A gripping chuck stands on top of a vehicle and must be centred on it at assembly, by at least 1 mm any way, then locked. This part sits between the two. All positions are from the chuck's axis.

Above: a round flange, 180 mm, with an 80 mm spigot 6 mm deep and twelve M6 × 25 screws on a 156 mm circle. Their heads seat 13 mm above this part.

Below: a plate with a 150 mm opening and M8 threads at (±76, ±78). Washers of 30 mm go under those screw heads.

Through that opening hang four 14 mm rods with M8 threads in their ends, at (±42, ±42). They carry the chuck's actuator, which pushes or pulls with up to 1,500 N. The flange covers their upper fixings.

A knock on the load adds 45 N m of tilt. Make 100 a year.

Everything meets in one plate, so its thickness comes from the screws. The flange's M6 screws reach 12 mm into it; 15 mm holds that thread in full with 3 mm to spare, so the holes can be tapped right through.

The forces are modest. Each rod carries 1,500 / 4 = 375 N, and the tilt pulls on a pair of M8 screws with 45 N m / 0.152 m, about 300 N. Aluminium 6061 is enough and keeps weight off the top of the vehicle. The plate is laser-cut, then drilled, tapped and countersunk in a jig.

Centring comes from the four outer holes: 11 mm for M8 screws gives 1.5 mm any way, and the wide washers bridge them. The middle hole is 80.5 mm, so the spigot locates the chuck on this plate, and both shift together.

The rods' screws are countersunk, because the flange lies flat over them. The outline is 190 × 192 mm.

The part in build123d (millimetres):

```python
"""Centring plate."""

import math
from build123d import *

CENTRING, CENTRING_SCREW = (190, 192, 15), (76, 78)
CENTRING_SLACK = 11
ROD_X = 42
FLANGE_BOLT_R = 78
SPIGOT_D = 80
CLEAR = {3: 3.4, 4: 4.5, 5: 5.5, 6: 6.6, 8: 9, 12: 13}
DOWN = (Align.CENTER, Align.CENTER, Align.MAX)


def corners(x, y):
    return [(i * x, j * y) for j in (1, -1) for i in (1, -1)]


def ring_of(radius, count, start=0):
    return [(radius * math.cos(a), radius * math.sin(a)) for a in (math.radians(start + 360 / count * k) for k in range(count))]


def countersunk(d, depth):
    """A clearance hole below z = 0 for an ISO 10642 head."""
    with BuildPart() as hole:
        Cylinder(CLEAR[d] / 2, depth, align=DOWN)
        Cone(d / 2, 1.12 * d, 0.62 * d, align=DOWN)
    return hole.part


size = CENTRING
holes = [([(0, 0)], SPIGOT_D + 0.5), (corners(*CENTRING_SCREW), CENTRING_SLACK), (ring_of(FLANGE_BOLT_R, 12), 6)]
sunk = (corners(ROD_X, ROD_X), 8)

with BuildPart() as plate:
    with BuildSketch():
        RectangleRounded(*size[:2], 5)
        for places, d in holes:
            with Locations(*places):
                Circle(d / 2, mode=Mode.SUBTRACT)
    extrude(amount=size[2])
    if sunk:
        with Locations(*[(x, y, size[2]) for x, y in sunk[0]]):
            add(countersunk(sunk[1], size[2]), mode=Mode.SUBTRACT)

result = plate.part
```
